- Product: toy quadcopter with a camera in its nose. This part keeps the camera still, so that the picture doesn't shake.
- Datum: body centre plane x 0, nose +y, z from the ground.
- Camera head: 7 x 7, 3 deep, from y 27.8 to 30.8 and z 10 to 17. Foam beneath pushes it up. The lens looks along +y and must stay free.
- Ribbon: 5 wide, leaves the camera's top at y 28.1, rises, then turns back to a board. It is already connected when this part goes in from above.
- That board's front edge: y 26.5, at z 21.
- Two bosses at (±6.3, 28.4), 3 diameter, top z 14, piloted for 1.2 mm screws.
- Belly's front wall: y 31.
- Quantity: 200,000 a year.

The foam pushes the camera up, so the clamp only has to be a lid that holds it down and sideways. It is a small ABS hood with 1 mm walls over the camera's upper 3 mm, with 0.1 mm of play at each side at the lower edge, which the 1° draft narrows to 0.05 mm at the camera's top. The front is open for the lens.

Two ears, 1 mm thick and 3.2 mm wide, reach out to the bosses, with 1.4 mm holes for the screws. They sit at the hood's lower edge, so the whole part draws straight out of a two-part injection mould.

The ribbon is the awkward neighbour, because it is connected before the clamp arrives. A closed slot would have to be threaded. This one is 5.4 mm wide and runs out through the back wall, so the clamp passes down round the ribbon. The back wall ends at y 26.65, which just clears the board's edge on the way down.

The model, in build123d:

```python
"""Camera clamp."""

from build123d import *

WALL = 1
RIB = 1
DRAFT = 1
PLAY = 0.1  # a side, between mouldings
BELLY_Z = 8
FLOOR_Z = BELLY_Z + WALL
PAD_SQUEEZE = 1 / 3
CLEAR = {1.2: 1.4, 1.4: 1.6}
CAMERA, CAMERA_T, CAMERA_Y = 7, 3, 27.8  # side, depth and back face of the head
CAMERA_PAD = (6, 3, 1.5)
CAMERA_Z = FLOOR_Z + CAMERA_PAD[2] * (1 - PAD_SQUEEZE)
RIBBON_W = 5
CLAMP_Z, CLAMP_EAR = 14, 3.2
CLAMP_SCREWS = [(6.3, 28.4), (-6.3, 28.4)]


def outline(corners, inset=0):
    """A sketch through (x, y) or (x, y, radius) corners, moved in by inset."""
    with BuildSketch() as sketch:
        Polygon(*(corner[:2] for corner in corners), align=None)
        for x, y, *radius in corners:
            if radius and radius[0] > max(inset, 0):
                fillet(sketch.vertices().sort_by_distance((x, y, 0))[0], radius[0])
        if inset:
            offset(amount=-inset, kind=Kind.INTERSECTION)
    return sketch.sketch


def oblong(x0, x1, y0, y1):
    return outline([(x0, y0), (x1, y0), (x1, y1), (x0, y1)])


def drafted(sketch, z0, z1, angle=DRAFT):
    """The sketch, true to size at z0, run to z1 with sides that lean in by angle (out, if it is negative)."""
    way = (0, 0, 1 if z1 > z0 else -1)
    with BuildPart() as solid:
        extrude(sketch.moved(Pos(0, 0, z0)), abs(z1 - z0), dir=way)
        if angle:
            sides = [face for face in solid.faces() if abs(face.normal_at().Z) < 0.1]
            draft(sides, Plane((0, 0, z0), z_dir=way), angle)
    return solid.part


def camera_pocket():
    half = CAMERA / 2 + PLAY
    return drafted(oblong(-half, half, CAMERA_Y - PLAY, CAMERA_Y + CAMERA_T + 1), CLAMP_Z, CAMERA_Z + CAMERA)


half, top = CAMERA / 2 + PLAY, CAMERA_Z + CAMERA
back, front = CAMERA_Y - 0.05, CAMERA_Y + CAMERA_T - 0.6
x, y = CLAMP_SCREWS[0]
with BuildPart() as clamp:
    add(drafted(oblong(-half - WALL, half + WALL, back - WALL - 0.1, front), CLAMP_Z, top + WALL))
    with BuildSketch(Plane.XY.offset(CLAMP_Z)):
        with Locations((0, y)):
            SlotCenterToCenter(2 * x, CLAMP_EAR)
        with Locations(*CLAMP_SCREWS):
            Circle(CLEAR[1.2] / 2, mode=Mode.SUBTRACT)
    extrude(amount=RIB)
    add(camera_pocket(), mode=Mode.SUBTRACT)
    slot = RIBBON_W / 2 + 0.2
    add(drafted(oblong(-slot, slot, back - 3, back + 0.7), CLAMP_Z, top + WALL, -DRAFT), mode=Mode.SUBTRACT)  # the ribbon's way

result = clamp.part
```
